The base of a rolling panel lift folds by a sleeve that slides along a level tube. A sprung pin under the sleeve locks it. Design the piece with which the user, pressing down from above with a hand or a boot, draws that pin.

Take the sleeve's axis as datum. The sleeve is 32 mm in diameter. Below it hangs the pin's guide, 25 mm square with 3 mm corners, from 16 to 41 mm under the axis. The upright pin is 8 mm thick. A 4.2 mm hole runs through it, crosswise to the sleeve, 44.5 mm under the axis. The pin must travel 7 mm downward against a spring that rises from 10 to 20 N. The piece moves with the pin and must touch neither sleeve nor guide on the way. It must not come off on a dirty site. 3,000 a year.

The push comes from above and the pin sits below, so the piece has to reach round the sleeve. One bent wire does that without a weld. I use 4 mm S235 wire, which fits the pin's 4.2 mm hole.

The upper arc has a 21 mm radius and is centred 4.5 mm above the sleeve's axis. That leaves 7.5 mm over the sleeve. The 7 mm stroke takes all but 0.5 mm of it and the wire gives 0.2 mm at 20 N, so 0.3 mm remains. The arc stops at 138°. Its open end passes over the sleeve when the foot is threaded in from the side.

The lower bend has a 16 mm radius and clears the guide's rounded corner by about 0.5 mm. The foot goes straight through the pin and is riveted over to a 6 mm head, so it cannot work out. With the rivet's grip alone, though, the ring can turn on its foot, and a lean of about 5° along the sleeve brings the arc down on the sleeve before the pin has travelled its 7 mm. So the foot is kept free of coat and bonded into the hole as it is riveted, with a high-strength retaining compound that fills the 0.2 mm of play. The ring is held square to the pin until the compound has cured, and what squeezes out is wiped off before it creeps into the guide. At a cautious 10 MPa the bond holds 1.9 Nm, and the wire itself yields in twist at 1.7 Nm.

The side of the wire stands 21 mm from the pin's line. At 20 N it bends with 0.42 Nm, or 67 MPa. A boot presses harder. Once the pin has reached the end of its travel, the arc comes down on the sleeve at about 47 N, with 157 MPa in the wire, and the sleeve takes the rest. S235 yields at 235 MPa. Powder coat protects the wire outside the pin, and the head is touched up after riveting.

The model, in OpenSCAD:

```openscad
// Yoke ring. Its foot, free of coat, is bonded into the lock pin's eye and riveted over.

$fn = 96;
eps = 0.01;

YOKE_D = 32;
RING_WIRE = 4;
RING_R = 21;
RING_RISE = 4.5;
RING_ARC = 138;
RING_BEND = 16;
RING_HEAD = [6, 1.6];  // diameter, height
PIN_BOX_WALL = 2;
LOCK_D = 8;
LOCK_NOSE = 11;
LOCK_EYE = 37.5;
RING_FOOT = LOCK_NOSE - LOCK_EYE - PIN_BOX_WALL - YOKE_D / 2;

module wire_arc(r, angle) {
    rotate_extrude(angle = angle)
        translate([r, 0])
            circle(d = RING_WIRE);
}

module ring() {
    // foot
    translate([-LOCK_D / 2 - eps, RING_FOOT, 0])
        rotate([0, 90, 0])
            cylinder(d = RING_WIRE, h = RING_R - RING_BEND + LOCK_D / 2 + 2 * eps);

    // bend
    translate([RING_R - RING_BEND, RING_FOOT + RING_BEND, 0])
        rotate([0, 0, -90])
            wire_arc(RING_BEND, 90);

    // shank
    translate([RING_R, RING_FOOT + RING_BEND - eps, 0])
        rotate([-90, 0, 0])
            cylinder(d = RING_WIRE, h = RING_RISE - RING_FOOT - RING_BEND + 2 * eps);

    // bow
    translate([0, RING_RISE, 0])
        wire_arc(RING_R, RING_ARC);
}

module head() {
    translate([-LOCK_D / 2 - RING_HEAD[1], RING_FOOT, 0])
        rotate([0, 90, 0])
            cylinder(d = RING_HEAD[0], h = RING_HEAD[1]);
}

union() {
    ring();
    head();
}
```
